When a breaker truck is racked in, its front beam is held by four spring-loaded pins, two at each end, which snap into 13 mm holes in the cubicle's walls. Measured from the outer face of the beam's end plate, a pin must stand out 28 mm when home and be flush when drawn in. It passes a 12.5 mm hole in that 5 mm plate. It is carried by a sliding tab, 4 mm thick with an 8.5 mm hole, whose outer face is 30 mm inside when the pin is home. The racking screw pulls with 1,500 N off centre, which puts up to 470 N across one pin. Yearly number: 2,400.

A 12 mm pin runs freely in the 12.5 mm plate hole and enters the 13 mm wall hole. From the tab to the tip it is 30 + 28 = 58 mm long.

The tip tapers to 8 mm over the last 4 mm, so it finds the wall's hole when the truck stands up to 2.5 mm off.

Even if the wall touched only the very tip, 470 N x 28 mm = 13 Nm would give 78 MPa, which is low for C45.

At the inner end the pin steps down to M8, so its shoulder sits on the tab and a nut holds it from behind; a worn pin can be changed. This thread is 34 mm long. The pin is made from 12 mm bright bar, with only the ends turned, and zinc-plated.

The part in build123d (millimetres):

```python
"""Latch pin."""

import math
from build123d import *

def polar(centre, radius, angle):
    return (centre[0] + radius * math.cos(math.radians(angle)), centre[1] + radius * math.sin(math.radians(angle)))


def heading(a, b):
    return math.degrees(math.atan2(b[1] - a[1], b[0] - a[0]))


BEAM_HALF = 582
LATCH_STROKE = 28
LATCH_TAB = -552
PITCH = {3: 0.5, 4: 0.7, 5: 0.8, 6: 1, 8: 1.25, 10: 1.5, 12: 1.75, 16: 2}


def deflection(a, b, c):
    return (heading(b, c) - heading(a, b) + 180) % 360 - 180


def outline(corners, plane=Plane.XY):
    """A closed outline through corners (u, v) or (u, v, radius)."""
    ends = []
    for a, b, c in zip([corners[-1], *corners], corners, [*corners[1:], corners[0]]):
        radius, turn = (b[2] if len(b) > 2 else 0), deflection(a, b, c)
        back = radius * math.tan(math.radians(abs(turn) / 2))
        ends.append((polar(b, back, heading(b, a)), polar(b, back, heading(b, c)), -math.copysign(radius, turn)))
    with BuildSketch(plane) as sketch:
        with BuildLine():
            for (start, end, radius), following in zip(ends, [*ends[1:], ends[0]]):
                if radius:
                    RadiusArc(start, end, radius)
                if math.dist(end, following[0]) > 1e-6:
                    Line(end, following[0])
        make_face()
    return sketch.sketch


def threaded_end(d, long):
    """Corners of a threaded end below a shoulder at z = 0, with its chamfer and relief."""
    r, root, relief = d / 2, round(d / 2 - 0.75 * PITCH[d], 1), math.ceil(2 * PITCH[d])
    return [(0, -long), (root, -long), (r, r - root - long), (r, -relief), (root, -relief), (root, 0)]


long = BEAM_HALF + LATCH_STROKE + LATCH_TAB
with BuildPart() as part:
    revolve(outline([*threaded_end(8, 34), (6, 0), (6, long - 4), (4, long), (0, long)], Plane.XZ))

result = part.part
```
